Two 8 × 22 × 7 mm angular contact bearings stand 0.1 to 0.6 mm out of their block, and this part clamps their outer rings without touching the inner ones, which are 12.5 mm across and turn. The block has four M3 threads at ±10.5 mm both ways from the shaft's axis, their screws tightened to 0.5 N m; a lock nut 18 mm across turns with the shaft, 3.5 mm behind the bearings' rear face. The shaft can push outward with 570 N, and 400 pieces are required each year.

A flat plate is enough, because the bearings' own overhang provides the pinch and no collar has to be turned. It can be laser cut from 3 mm 5052 and needs no further machining.

At 3 mm it stays 0.5 mm short of the lock nut's face. The 19 mm hole clears both the inner ring and the nut, and still covers 1.5 mm of the outer ring all round. The plate is 30 mm square with four 3.4 mm holes.

Each screw gives about 0.5 / (0.2 × 0.003) = 830 N at its torque, while the shaft's push takes 570 / 4 = 143 N from it. So the rings stay clamped.

The model, in CadQuery:

```python
"""Bearing cap."""

import cadquery as cq

CLEAR = {3: 3.4, 4: 4.5, 5: 5.5, 8: 8.4}
FIXED_HOLE = 19
CAP_W = 30
CAP_T = 3
CAP_R = 3
CAP_SCREWS = [(x, z) for x in (-10.5, 10.5) for z in (-10.5, 10.5)]

cap = (
    cq.Workplane("XY")
    .rect(CAP_W, CAP_W)
    .extrude(CAP_T)
    .edges("|Z")
    .fillet(CAP_R)
)
cap = cap.cut(cq.Workplane("XY").circle(FIXED_HOLE / 2).extrude(CAP_T))
cap = cap.cut(
    cq.Workplane("XY").pushPoints(CAP_SCREWS).circle(CLEAR[3] / 2).extrude(CAP_T)
)

result = cap
```
